Two equal mitre gears turn the drive round a corner in a robot's wrist. How far each gear stands from the corner sets the play of its teeth, and this ring fixes that distance.

- It sits on a Ø10 shaft, between the gear's back and a ball bearing of 10 × 22 × 6 mm.
- The nominal gap is 3 mm. The fitter adjusts the ring's length for each wrist.
- It may touch only the bearing's inner ring, about Ø13.8 outside.
- An M4 screw in the shaft's end clamps gear, ring and bearing together with about 3.7 kN.
- It turns with the shaft, in grease.
- Two per robot, 600 a year.

The fitter must take off hundredths quickly and leave a square face, so the ring is of free-cutting brass, turned and parted from bar.

The outside is Ø13.5, just under the inner ring's edge, so nothing rubs on the outer ring. The bore is 10.1 mm and slips over the shaft. The end faces measure π/4 × (13.5² − 10.1²) = 63 mm², and 3.7 kN presses on them with 59 MPa, which brass bears.

Facing the ring lets the gear move away from the corner, which adds play: about 0.05 mm at the teeth for each 0.1 mm taken off. Facing can't take play away, so the ring starts too long, at 3.3 mm. With just the nominal 3 mm, a wrist whose gap comes out 0.3 mm larger would keep 0.15 mm too much play at the teeth. The fitter begins with too little play and works toward the right mesh.

At the nominal gap the two unfaced rings take away 2 × 0.15 = 0.3 mm, more play than the teeth have, so these bind before the gear's housing seats. The fitter then leaves the housing's screws loose: the gap under its flange shows how much must come off a ring before there is any play.

CAD program (FreeCAD, mm):

```python
"""Backlash shim."""

import FreeCAD as App
import Part
from FreeCAD import Vector

MITRE_BACK = 24
BEVEL_BEARINGS = (27, 39)
SHIM_SPARE = 0.3  # over the nominal gap, for the fitter to face off


def rod(d, z0, z1, bore=0):
    solid = Part.makeCylinder(d / 2, z1 - z0, Vector(0, 0, z0))
    if bore:
        solid = solid.cut(Part.makeCylinder(bore / 2, z1 - z0 + 2, Vector(0, 0, z0 - 1)))
    return solid


result = rod(13.5, MITRE_BACK - SHIM_SPARE, BEVEL_BEARINGS[0], 10.1)  # faced to set the backlash
Part.show(result)
```
